On a toy robot's chest, a red window should glow with light brought by a soft 2.6 mm light tube, which a child pushes in from the side and which must stay there. The window lies on a flat plate with two 2.1 mm holes, one at the datum and one at x = 5.6, z = 11.5 mm; the tube lies on the plate and arrives from +x at z = 7.2, and the plate gives room from x = −4.2 to 10.4 and up to z = 16.5, but falls away by 0.2 mm beyond x = 7.2. Below, a bolt's square washer, 6.6 mm wide, reaches up to z = −3.9, or to −2.9 if it turns a corner up. Small fingers will pick at it, and 60,000 are made a year.

The piece must pass light and survive picking, so it is clear red polycarbonate, injection moulded in a polished cavity. Two pegs of 2 mm, set diagonally, place it on the plate and give the glue a hold. Under the window's +x edge the plate lies 0.2 mm lower, so there the glue must fill the gap, but stay out of the tube's channel.

It is built from two overlapping blocks, 3 and 2.4 mm high. Neither would cover a 2.6 mm tube with a sound wall, so a raised band 3.7 mm high runs over the tube and leaves 1 mm above it.

The tube's channel is 2.7 mm wide and 5 mm deep, and open toward the plate, which forms its fourth side. The core can therefore mould it without a slide. Two pairs of round ribs narrow the channel to 2.2 mm, so the soft rod is squeezed by 0.4 mm and stays where the child pushes it. The lower edge ends at z = −2.5. At z = −3.6 it would clear the washer by 0.3 mm only while that sits square: turned by about 8° as the bolt is tightened, its corner would meet the window. At z = −2.5 there is 0.4 mm left even with a corner straight up, and bolt and washer can shift by only 0.2 mm in their holes.

The model, in build123d:

```python
"""Chest lens.

The brief's datum hole is at x = -2.6, z = 52.5 here, on the plate's face at y = -17.5; the lens rises from it toward -y.
"""

import math
from build123d import *

DRAFT = 1
PEG = 2
TUBE_BORE = 2.7
TUBE_PINCH = 2.2
TUBE_RIB = 0.8
CHEST_BLOCKS = [(-6.8, 6, 37.8, 69, -17.5), (-3, 7.8, 50.5, 68.8, -17.3), (-14.3, -4, 49, 71.8, -14.6), (1.5, 11.2, 51, 72.2, -14.8),
                (-10.7, -1.4, 31.3, 47, -15.4), (2.2, 10.2, 26.3, 40, -15.2), (3.6, 10.6, 36.6, 52.5, -15.8)]
CHEST_LENSES = [(-5.6, 0.6, 50, 61.8, -20.5), (-1, 5.8, 51.3, 66.2, -19.9)]  # the first one's lower edge clears the washer with a corner up
LENS_PEGS, LENS_TUBE = [(-2.6, 52.5), (3, 64)], 59.7
SOCKET_DEPTH = 5


def tan(angle):
    return math.tan(math.radians(angle))


FRONT, SIDE = Plane.XZ, Plane.YZ  # sketches on FRONT are (x, z) and rise toward -y; on SIDE (y, z), toward +x


def pad(outline, base, top, corner=0.0, edge=0.0, on=Plane.XY, taper=DRAFT):
    """A drafted block from base to top over an outline: (u0, u1, v0, v1) or points. corner and edge round it."""
    if isinstance(outline, tuple):
        u0, u1, v0, v1 = outline
        outline = [(u0, v0), (u1, v0), (u1, v1), (u0, v1)]
    with BuildPart() as block:
        with BuildSketch() as plan:
            Polygon(*outline, align=None)
            if corner:
                fillet(plan.vertices(), corner)
        extrude(amount=abs(top - base))
        if taper:
            draft(block.faces().sort_by(Axis.Z)[1:-1], Plane.XY, taper)
        if edge:
            fillet(block.faces().sort_by(Axis.Z)[-1].edges(), edge)
        if top < base:
            mirror(about=Plane.XY, mode=Mode.REPLACE)
    return block.part.moved(on.offset(base).location)


def post(u, v, diameter, base, top, on=Plane.XY, taper=0.0, lead=0.0):
    """A round boss, pin or hole from base to top, narrowing by taper, with a chamfer of lead at its top."""
    length, r = abs(top - base), diameter / 2
    tip = r - length * tan(taper)
    with BuildPart() as round_one:
        with BuildSketch(Plane.XZ):
            Polygon((0, 0), (r, 0), *([(tip, length - lead), (tip - lead, length)] if lead else [(tip, length)]), (0, length), align=None)
        revolve()
    return round_one.part.moved(on.location * Pos(u, v, base) * Rot(180 * (top < base), 0, 0))


def tube_channel():
    """Takes the light tube's end between the chest lens and the plate; two pairs of round ribs pinch it."""
    face, x = CHEST_BLOCKS[0][4], CHEST_LENSES[1][1] + 0.4
    with BuildPart() as channel:
        add(pad((face - TUBE_BORE, face + 2, LENS_TUBE - TUBE_BORE / 2, LENS_TUBE + TUBE_BORE / 2), x + 0.5, x - SOCKET_DEPTH, 1.2, on=SIDE, taper=0))
        add([post(x - depth, LENS_TUBE + way * (TUBE_PINCH + TUBE_RIB) / 2, TUBE_RIB, -face, -face + TUBE_BORE, FRONT) for depth in (2, 3.6) for way in (1, -1)], mode=Mode.SUBTRACT)
    return channel.part


face, (x0, x1) = -CHEST_BLOCKS[0][4], CHEST_LENSES[1][:2]
with BuildPart() as lens:
    add([pad(block[:4], face, -block[4], 1.4, 1, FRONT) for block in CHEST_LENSES])
    add(pad((x0 + 0.4, x1 + 0.4, LENS_TUBE - 2.4, LENS_TUBE + 2.4), face, face + TUBE_BORE + 1, 1.9, 1.6, FRONT))  # a wall over the tube's end
    add([post(x, z, PEG, face, face - 2, FRONT, lead=0.3) for x, z in LENS_PEGS])
    add(tube_channel(), mode=Mode.SUBTRACT)

result = lens.part
```
